One of two arms on a furnace's rear wall, 174 mm apart, through which a tilting cylinder lifts the body; each takes 27 kN upward in work and 62 kN when the relief valve opens. The trunnion's axis lies 210 mm behind the wall's outer face, its 50 mm pin turns about 35° in a bush of 60 mm outside diameter and 30 mm length, and a solid rail 70 mm deep is fixed to the wall with its underside 245 mm above the axis. This pin's end is taken up by an air vent, so grease must reach the bush another way, from a nipple R1/8 that can be got at from behind; 20 arms are needed a year.

The arm is a cantilever 210 mm long, so it needs height at the wall. It is 250 mm high there and its top meets the rail's underside, so that it pushes up on the rail as well as pulling on the weld. At relief, 62 kN x 210 mm on a section of 30 x 250 gives about 42 MPa.

I use S355 plate 30 mm thick, as long as the bush. The outline is plasma-cut, and the 60 mm seat is bored in line with the other arm after welding, since a cylinder between two misaligned trunnions would bind.

The top edge slopes down at about 45° toward the rear. The nipple sits there on a small spot face, in easy reach, and an 8 mm hole leads from it straight to the bush's seat.

CAD program (CadQuery, mm):

```python
"""Far bracket arm. Its pin carries the vent, so the grease comes through the arm."""

import math
import cadquery as cq


def sin(degrees):
    return math.sin(math.radians(degrees))


def cos(degrees):
    return math.cos(math.radians(degrees))


G1_8 = 9.73  # ISO 228 pipe threads
PITCH = {G1_8: 0.907}
CORE = {G1_8: 8.8}
RUN_OUT = 3  # pitches of core hole under a blind thread
SHELL_Z = 520
RAIL_Z = (355, 893, 1200)
GREASE_D = 5
NIPPLE_THREAD = 7
RAM_X = -210
TRUNNION_Z = 630
RAM_BUSH_D = 60
ARM_T = 30
ARM_NIPPLE_R = 103
ARM_NIPPLE_WAY = cq.Vector(-cos(45), 0, sin(45))


def make_bracket_arm():
    wall, top = -RAM_X, SHELL_Z + RAIL_Z[0] - TRUNNION_Z
    return (
        cq.Workplane("XZ")
        .polyline([(-88, -52), (94, -52), (94, -5), (wall, -5), (wall, top), (94, top), (-88, 62)])
        .close()
        .moveTo(0, 0)
        .circle(RAM_BUSH_D / 2)
        .extrude(ARM_T / 2, both=True)
    )


seat = cq.Workplane(cq.Plane(origin=ARM_NIPPLE_WAY * ARM_NIPPLE_R, xDir=(0, 1, 0), normal=ARM_NIPPLE_WAY))

arm = (
    make_bracket_arm()
    .cut(seat.circle(15 / 2).extrude(10))
    .cut(seat.circle(G1_8 / 2).extrude(-NIPPLE_THREAD))
    .cut(seat.circle(CORE[G1_8] / 2).extrude(-(NIPPLE_THREAD + RUN_OUT * PITCH[G1_8])))
    .cut(seat.circle((GREASE_D + 3) / 2).extrude(-ARM_NIPPLE_R))
)

result = arm
```
